This ring joins the two halves of a double-ended hydraulic cylinder's barrel and stops both pistons. All positions count from its middle plane, which holds the centre port's axis.

- Two tubes, 63.5 mm outside and 50.8 mm bore, start 10 mm each side of the middle. The joints are permanent and oil-tight, and pass 42 kN of tension.
- Each piston comes to rest 18 mm from the middle. Its flat stop face runs from 37 to 49.2 mm diameter and lands with up to 42 kN.
- Each piston's nut, 24 mm across flats, reaches in to 5.9 mm from the middle and its stem to 3 mm. Oil must still pass.
- A port boss with a 12.5 mm hole sits on the outside at the middle.
- Oil at 207 bar, proof 310 bar.
- 2,000 a year.

The ring has to align two tubes, carry their joints and stop two pistons, so I give it a spigot at each end. It is S355, which welds to the tubes, and is turned and then drilled once for the 7 mm port.

Each 50.75 mm spigot enters its tube by 8 mm with 0.025 mm of play a side, and backs the weld root. The body is bevelled at 30 degrees down to a 1 mm root face, which leaves a 5.35 mm deep weld: 42 kN on 977 mm² is 43 MPa.

The spigot ends are the piston stops, at 18 mm. They meet the pistons on 826 mm², so 42 kN gives 51 MPa. The 32 mm bore clears the nuts' 27.7 mm corners by 2.1 mm a side, and the port opens between the two nuts. The stop edges are broken by 0.5 mm.

The part in OpenSCAD (millimetres):

```openscad
// Centre ring. Its spigots line up the tubes, back the welds and stop the pistons.

$fn = 96;

BARREL_D = 63.5;
BORE = 50.8;
SEAM = 10;  // centre port to each girth weld
BEVEL_ANGLE = 30;  // weld preparation
ROOT_FACE = 1;
OIL_HOLE_D = 7;
SPIGOT_L = 8;
SPIGOT_D = BORE - 0.05;
RING_BORE = 32;
EDGE = 0.5;
BARREL_R = BARREL_D / 2;
ROOT_R = BORE / 2 + ROOT_FACE;
BEVEL_L = (BARREL_R - ROOT_R) * tan(BEVEL_ANGLE);
PISTON_AT = SEAM + SPIGOT_L;

bore = RING_BORE / 2;
spigot = SPIGOT_D / 2;
half = [
    [BARREL_R, SEAM - BEVEL_L],
    [ROOT_R, SEAM],
    [spigot, SEAM],
    [spigot, PISTON_AT - EDGE],
    [spigot - EDGE, PISTON_AT],
    [bore + EDGE, PISTON_AT],
    [bore, PISTON_AT - EDGE]
];

module ring() {
    rotate_extrude()
        polygon(concat(half, [for (i = [len(half) - 1 : -1 : 0]) [half[i][0], -half[i][1]]]));
}

module oil_hole() {
    rotate([0, 90, 0])
        cylinder(d = OIL_HOLE_D, h = BARREL_D);
}

difference() {
    ring();
    oil_hole();
}
```
